- Gear on a micro servo that turns a drone's obstacle sensor.
- The sensor must sweep a full 360°; the servo turns 270°.
- It drives an acetal pinion of 14 teeth, module 0.4, pressure angle 20°, on the sensor's axis. The servo may be set 6 to 7.5 mm from that axis.
- Heights are from the servo's shoulder. The pinion's teeth start at 1.0 mm, and a flange wider than the pinion covers them at 3.9 mm.
- Servo shaft: 3.6 mm round with a flat 1.4 mm from its centre, 2.6 mm long, tapped M1.6 in its end.
- Stall torque 30 mN m, speed about 300° a second, no lubrication in service.
- One for each aircraft, 100,000 a year.

The sweep settles the number of teeth. Eighteen give 270 × 18/14 = 347°, which falls short; nineteen give 366°. The axes then stand 6.65 mm apart, the theoretical 6.6 plus 0.05 for running play.

At stall the tooth force is 30 mN m / 3.8 mm = 8 N. Over a 2.6 mm face that bends the tooth root at roughly 25 MPa, which acetal carries. Injection moulding forms teeth and bore in one shot. Wholly dry, acetal squeaks and wears on an acetal pinion, so the teeth get a dab of grease at assembly and none in service.

The gear ends 3.6 mm above the shoulder, 0.3 mm under the pinion's flange. At the bottom a plain disc of 8.6 mm, just wider than the teeth, joins their lower ends and gives the gate a place away from them.

The bore has the shaft's flat, with 0.04 mm of clearance, so the screw carries no torque. A 1.0 mm web above the shaft takes the screw's clamp.

The part in FreeCAD (millimetres):

```python
"""Servo gear. The servo's shoulder is at z = 69."""

import math
import FreeCAD as App
import Part
from FreeCAD import Vector

M16_CLEAR = 1.9
GEAR_MODULE = 0.4
SERVO_TEETH = 19
GEAR_Z = 70
GEAR_W = 2.6


def polar(r, degrees):
    return r * math.cos(math.radians(degrees)), r * math.sin(math.radians(degrees))


def flatted(d, flat, z):
    """A round of diameter d with a flat at that distance toward +y."""
    x = math.sqrt(d * d / 4 - flat * flat)
    left, right = Vector(-x, flat, z), Vector(x, flat, z)
    return Part.Face(Part.Wire([Part.Arc(left, Vector(0, -d / 2, z), right).toShape(), Part.makeLine(right, left)]))


def gear(teeth, z, phase=0.0, backlash=0.08):
    """The face of a 20 degree involute spur gear, with a tooth at the angle phase."""
    pitch = GEAR_MODULE * teeth / 2
    base, tip, root = pitch * math.cos(math.radians(20)), pitch + GEAR_MODULE, pitch - 1.25 * GEAR_MODULE
    involute = lambda r: math.tan(math.acos(base / r)) - math.acos(base / r)
    half = lambda r: math.degrees((math.pi * GEAR_MODULE - backlash) / 4 / pitch + involute(pitch) - involute(max(r, base)))
    at = lambda r, angle: Vector(*polar(r, angle), z)
    edges, step = [], 360 / teeth
    for a in (phase + k * step for k in range(teeth)):
        flank = [base, (base + tip) / 2, tip]
        edges += [
            Part.makeLine(at(root, a - half(root)), at(base, a - half(base))),
            Part.Arc(*[at(r, a - half(r)) for r in flank]).toShape(),
            Part.makeLine(at(tip, a - half(tip)), at(tip, a + half(tip))),
            Part.Arc(*[at(r, a + half(r)) for r in flank[::-1]]).toShape(),
            Part.makeLine(at(base, a + half(base)), at(root, a + half(root))),
            Part.makeLine(at(root, a + half(root)), at(root, a + step - half(root))),
        ]
    return Part.Face(Part.Wire(edges))


SERVO_SHOULDER = GEAR_Z - 1
OUTPUT_D = 3.6
OUTPUT_FLAT = 1.4
OUTPUT_TOP = GEAR_Z + GEAR_W - 1

wheel = Part.makeCylinder((GEAR_MODULE * (SERVO_TEETH + 2) + 0.2) / 2, GEAR_Z - 0.15 - SERVO_SHOULDER, Vector(0, 0, SERVO_SHOULDER))
teeth = gear(SERVO_TEETH, GEAR_Z - 0.15, -90 + 180 / SERVO_TEETH).extrude(Vector(0, 0, GEAR_W + 0.15))
wheel = wheel.fuse(teeth).removeSplitter()
wheel = wheel.cut(flatted(OUTPUT_D + 0.08, OUTPUT_FLAT + 0.04, SERVO_SHOULDER).extrude(Vector(0, 0, OUTPUT_TOP - SERVO_SHOULDER)))
wheel = wheel.cut(Part.makeCylinder(M16_CLEAR / 2, GEAR_Z + GEAR_W - OUTPUT_TOP, Vector(0, 0, OUTPUT_TOP)))

result = wheel
Part.show(result)
```
